Design the hub of a toy robot's wheel. It isn't fixed to its axle: a sprung clutch drives it, and must click over when a child forces the wheel. x runs outward from the end of the axle's bearing.

The axle is steel, 1.5 mm across. The clutch is acetal, pressed on the axle, with a central boss of 3.1 mm whose face is at x = 3.5. Two opposite prongs reach inward to x = 1.6, with their outer faces at radius 3.1. Each carries a round detent of radius 0.45, centred at radius 3.03, from x = 1.6 to 2.6. A bridge joins the prongs beyond x = 5.1.

The silicone tyre is 12 mm outside, 8.7 mm in the bore and 3 mm wide, centred at x = 2.5. It must not walk off sideways.

- Slip torque: about 8 N mm
- Wheel load: up to 17 N
- Speed: 150 rpm
- Quantity: 400,000 a year

The hub needs a free bore, something for the detents to click over, and a seat that holds the tyre. PA6 is tough and slides well against the acetal prongs.

Inside the rim are 18 notches between radii 3.25 and 3.6 mm. The detents reach 3.48 mm, so each prong must spring in by 0.23 mm to pass a crest. The slip torque that results is to be tested. The mould's core forms notches and bore together, so they run true.

The bore is 1.58 mm. A central boss lengthens it to 3.2 mm, which steadies the wheel, and ends 0.1 mm from the clutch. The other end stands 0.2 mm from the bearing.

Outside, the tyre is stretched on a 9 mm seat, 3 mm wide, between two flanges of 10.2 × 0.8 mm. They stand 0.6 mm above the seat and hold the tyre sideways. Two slides form this groove, and the tyre covers the line where they meet. The rim is 0.9 mm thick behind the notch roots.

The model, in build123d:

```python
"""Wheel hub. It sits loose on the axle, between the axle's bearing and the clutch, and is driven by the notches inside its rim. The tyre lies between two flanges.

z runs outward from the hub's inner end, which lies at x = 0.2. WHEEL_X and CLUTCH_X are counted from the robot's middle, 13.5 mm inward of x = 0.
"""

from build123d import *

THIN = 1.2  # the hub's floor
DRAFT = 1
GAP = 0.2  # between mouldings
LEAD_IN = 0.3  # at the mouth of a bore
TYRE_W = 3
RIM_D = 9
WHEEL_X = 16
AXLE_D = 1.5
PLAY = 0.1
GEAR_PLAY = 0.08
HUB_FLANGE = (10.2, 0.8)  # one on each side of the tyre
HUB_X = WHEEL_X - TYRE_W / 2 - HUB_FLANGE[1]
NOTCHES, NOTCH_R = 18, (3.25, 3.6)  # inside the hub's rim: crest and root
CLUTCH_X = 17
CLUTCH_BOSS_R = 1.55
DOWN = (0, 0, -1)


def level(z):
    return Plane.XY.offset(z)


def lead_in(d, plane):
    """The cutter of the chamfer at the mouth of a bore. The plane lies in the mouth, and looks into the bore."""
    return Solid.make_cone(d / 2 + LEAD_IN, d / 2 - LEAD_IN, 2 * LEAD_IN, plane)


width, bore = 2 * HUB_FLANGE[1] + TYRE_W, AXLE_D + GEAR_PLAY
with BuildPart() as hub:
    with Locations((0, 0, 0), (0, 0, width - HUB_FLANGE[1])):
        Cylinder(HUB_FLANGE[0] / 2, HUB_FLANGE[1], align=(Align.CENTER, Align.CENTER, Align.MIN))
    Cylinder(RIM_D / 2, width, align=(Align.CENTER, Align.CENTER, Align.MIN))
    chamfer(hub.edges().group_by(Axis.Z)[-1], LEAD_IN)
    with BuildSketch(level(width)):
        Polygon(*[Vector(NOTCH_R[1 - k % 2], 0).rotate(Axis.Z, k * 180 / NOTCHES) for k in range(2 * NOTCHES)], align=None)
    extrude(amount=THIN - width, mode=Mode.SUBTRACT)
    add(lead_in(2 * NOTCH_R[0] + GAP, Plane((0, 0, width), z_dir=DOWN)), mode=Mode.SUBTRACT)
    with BuildSketch(level(THIN)):
        Circle(CLUTCH_BOSS_R + 0.1)
    extrude(amount=CLUTCH_X - PLAY - HUB_X - THIN, taper=DRAFT)
    Hole(bore / 2)
    add(lead_in(bore, Plane.XY), mode=Mode.SUBTRACT)

result = hub.part
```
